A 2.2 kg robot vacuum cleaner rides at the front on a swivelling caster. We need the pin on which it swivels, 200,000 a year.

Datum: the face under the caster's ABS turret against which the pin is held; up is positive.
- Turret: bore 3.95 mm, from 0 to 6.3. The pin must not turn or pull through here.
- Fixed plastic socket above: bore 4.5 mm at 6.3, narrowing to 4.2 at 20.3. Two sprung barbs then close to 3.4 mm from 21.0 to 21.6, and open to 4.6 at 22.2. They must hold the caster when the robot is lifted, and release it at a hand pull of about 20 N.
- Free height: up to 35.
- Below: a roller of 12 mm radius, its axis 9.5 behind the pin and 13 below the datum; and a wall of the turret, 3.2 ahead of the pin's axis.

A door strip can push the roller back with 20 N at its axis. Floors may be damp.

The push bends the pin most where it leaves the turret: 20 N x 19.3 mm = 386 N mm. On a 4 mm shank that is 61 MPa, easy for steel but close to the limit of a moulded pin. So it is low-carbon steel, cold headed and zinc plated against damp.

The head, 6.2 x 1.4 mm, takes the pull and still clears the roller by about 1.4 mm. It clears the turret's wall by only 0.1 mm, so 6.2 mm is its upper limit. It uses only 3.3 mm of 4 mm wire, so one blow forms it. A rolled knurl under the head stops the pin from turning in the turret.

The 4 mm shank runs freely in the socket. A groove 3.3 mm in diameter, from 20.2 to 22.0, lets the barbs close with 0.05 mm to spare all round and leaves about 0.1 mm of lift before they catch. The pin has 0.1 mm of side play there, so when it leans it brushes the barbs, which spring aside. The end tapers to 2.8 mm, which spreads the barbs as the caster is pushed in. Overall the pin reaches 24.2 mm above the datum.

The model, in FreeCAD:

```python
"""Caster stem. Knurled under its head for the turret; the knurl is drawn plain"""

import FreeCAD as App
import Part
from FreeCAD import Vector

STEM_D = 4
STEM_Z = 25
BARB_Z = 46.3

STEM_GROOVE, STEM_GROOVE_D, STEM_GROOVE_W = BARB_Z - 1.1 - STEM_Z, 3.3, 1.8  # for the barbs of the socket's fingers
STEM_L, STEM_HEAD_D, STEM_HEAD_H, STEM_POINT = STEM_GROOVE + 4, 6.2, 1.4, 0.6

r = STEM_D / 2
point_h = 1.7 * STEM_POINT

head = Part.makeCylinder(STEM_HEAD_D / 2, STEM_HEAD_H, Vector(0, 0, -STEM_HEAD_H))
rim = [e for e in head.Edges if e.BoundBox.ZMax < -STEM_HEAD_H / 2]
head = head.makeFillet(0.4, rim)

shank = Part.makeCylinder(r, STEM_L - point_h)
point = Part.makeCone(r, r - STEM_POINT, point_h, Vector(0, 0, STEM_L - point_h))
stem = head.multiFuse([shank, point]).removeSplitter()

groove = Part.makeCylinder((STEM_D + 1) / 2, STEM_GROOVE_W, Vector(0, 0, STEM_GROOVE))
groove = groove.cut(Part.makeCylinder(STEM_GROOVE_D / 2, STEM_GROOVE_W, Vector(0, 0, STEM_GROOVE)))
stem = stem.cut(groove)

result = stem
Part.show(result)
```
